Under a concrete bucket, a pair of meshing gears at each end links the two halves of the gate. A fixed hood covers each pair from above and from the sides, but is open below so that the gears can enter. Close that opening with something a fitter can take off from below.

Heights are from the gears' axes. The hood's side walls are 5 mm thick, with outer faces 405 mm apart, and end 83 mm below the axes. The gears' teeth reach 87 mm below. Along the axes, there are 81 mm between the bucket's wall and the hood's end shield. The shut gate lies under the opening, at least 195 mm below the axes.

Concrete splashes up here and everything is hosed daily. The piece carries no load but its own weight and shaking. Make 24 a year.

A shallow U that wraps the hood from below needs no frame of its own. It is laser-cut from 3 mm S235 sheet and folded twice.

Inside, the U is 405 wide, so its sides lie against the hood's walls. They rise to 35 mm below the axes and overlap the walls by 48 mm, which keeps out splashes at the sides. The floor's upper face is 96.5 mm below the axes, 9.5 mm clear of the teeth.

One M6 screw on each side holds it, through a 7 mm hole 55 mm below the axes. The hood's 5 mm wall is thick enough to tap. Threadlocker keeps the screws from shaking loose. The pan is taken off with the gate shut and its power off: with two screws out, it is lowered 60 mm, which brings its sides 8 mm below the teeth and leaves 35 mm above the gate, and drawn out sideways.

It is 66 mm wide in the 81 mm space. The gaps of 7.5 mm let it go in easily and let wash water drain. They also leave 15 of the 81 mm open to splashes, so the daily hosing must rinse the gears through them.

CAD program (FreeCAD, mm):

```python
"""Gear pan. y is the height from the gears' axes, and z runs along them."""

import FreeCAD as App
import Part
from FreeCAD import Vector

CLEAR = {4: 4.5, 5: 5.5, 6: 7, 8: 9, 10: 11, 12: 13.5, 14: 15.5, 16: 17.5, 20: 22, 24: 26}
CASE_Y = 200
CASE_H = 98
PAN_W = 66
PAN_SCREW_Z = -55
GEAR_PAN = [(-CASE_Y - 4, -35), (-CASE_Y - 4, -CASE_H), (CASE_Y + 4, -CASE_H), (CASE_Y + 4, -35)]
SHEET = 3


def rod(d, start, end):
    run = Vector(*end) - Vector(*start)
    return Part.makeCylinder(d / 2, run.Length, Vector(*start), run)


def bend_radius(t):
    return 2.5 * t if t > 3 else 1.5 * t


def folded(path, t, width):
    """Sheet whose middle follows the path, bent at each corner; its width lies about z = 0."""
    left, bottom = path[1]
    right, top = path[3]

    def block(grow, radius):
        low = bottom - grow
        box = Part.makeBox(right - left + 2 * grow, top - low, width, Vector(left - grow, low, -width / 2))
        bends = [e for e in box.Edges if e.BoundBox.ZLength > width / 2 and abs(e.CenterOfMass.y - low) < 0.01]
        return box.makeFillet(radius, bends)

    return block(t / 2, bend_radius(t) + t).cut(block(-t / 2, bend_radius(t)))


pan = folded(GEAR_PAN, SHEET, PAN_W)
pan = pan.cut(rod(CLEAR[6], (-2 * CASE_Y, PAN_SCREW_Z, 0), (2 * CASE_Y, PAN_SCREW_Z, 0)))

result = pan
Part.show(result)
```
